A hydraulic travel motor, its sprockets and their outer bearing are built up on the bench as one unit, which slides into a machine's tub from outside. This part holds the unit in the tub's side and must let it out again. All sizes are from the motor's axis.

The tub's side is 8 mm steel with a window 154 mm wide, from 86 mm below the axis to 118 above. Its lower edge is 97 mm below. The bearing's housing is a 104 mm tube on the axis. Two webs, 130 mm wide and 8 mm thick, arrive square from inside, at 70 to 78 mm below and 98 to 106 above. The tyre is 56 mm outside the tub.

The chains pull up to 13 kN across the axis, 34 and 78 mm inside the tub's outer face, and the motor's torque reaches 690 Nm. Mud and water. Quantity: 80 a year, two per machine.

A flat plate on the outside of the tub covers the window. It takes the chains' pull in its own plane, and their tilt through its screws. I make it 216 mm wide and from 96 mm below the axis to 130 above, so it laps the window by 31 mm at each side and stays above the tub's lower edge.

Eight M10 screws, four a side at 92 mm from the axis, go into threads tapped in the tub's side. If they share the load evenly, 13 kN is 1.6 kN each, and the torque adds about 0.9 kN. If the inner chain pulls alone, its 78 mm also tilt the plate with 1.0 kNm. The plate then prises on its far edge, and the four screws 200 mm from there each take about 1.3 kN of tension. Class 8.8 screws tightened to 25 kN still grip with about 3.5 kN each at a friction of 0.15, which is more than the 2.5 kN across them. Screws from outside mean that nobody has to reach a nut behind the drive.

The plate is 10 mm S355, laser-cut. Its middle hole is 104.4 mm, an easy fit for welding the tube in. It needs no accuracy, because the bearing's seat is bored after welding.

The model, in CadQuery:

```python
"""Carrier flange."""

import cadquery as cq

CLEAR = {8: 9, 10: 11, 12: 13.5, 16: 17.5}  # clearance holes for screws
SLOT_PLAY = 0.4  # of a tab in its slot, and of a tube in its hole
HOUSING_SPIGOT = 104
CARRIER_W = 216
CARRIER_T = 10
CARRIER_SPAN = (-96, 130)
CARRIER_BOLTS = [(x, y) for x in (-92, 92) for y in (-60, -10, 40, 90)]


def upright_plate(wide, low, high, r, thick):
    return (
        cq.Workplane("XY")
        .center(0, (low + high) / 2)
        .rect(wide, high - low)
        .extrude(thick)
        .edges("|Z")
        .fillet(r)
    )


def holes(d, places, thick):
    return cq.Workplane("XY").pushPoints(places).circle(d / 2).extrude(thick)


result = (
    upright_plate(CARRIER_W, *CARRIER_SPAN, 30, CARRIER_T)
    .cut(holes(HOUSING_SPIGOT + SLOT_PLAY, [(0, 0)], CARRIER_T))
    .cut(holes(CLEAR[10], CARRIER_BOLTS, CARRIER_T))
)
```
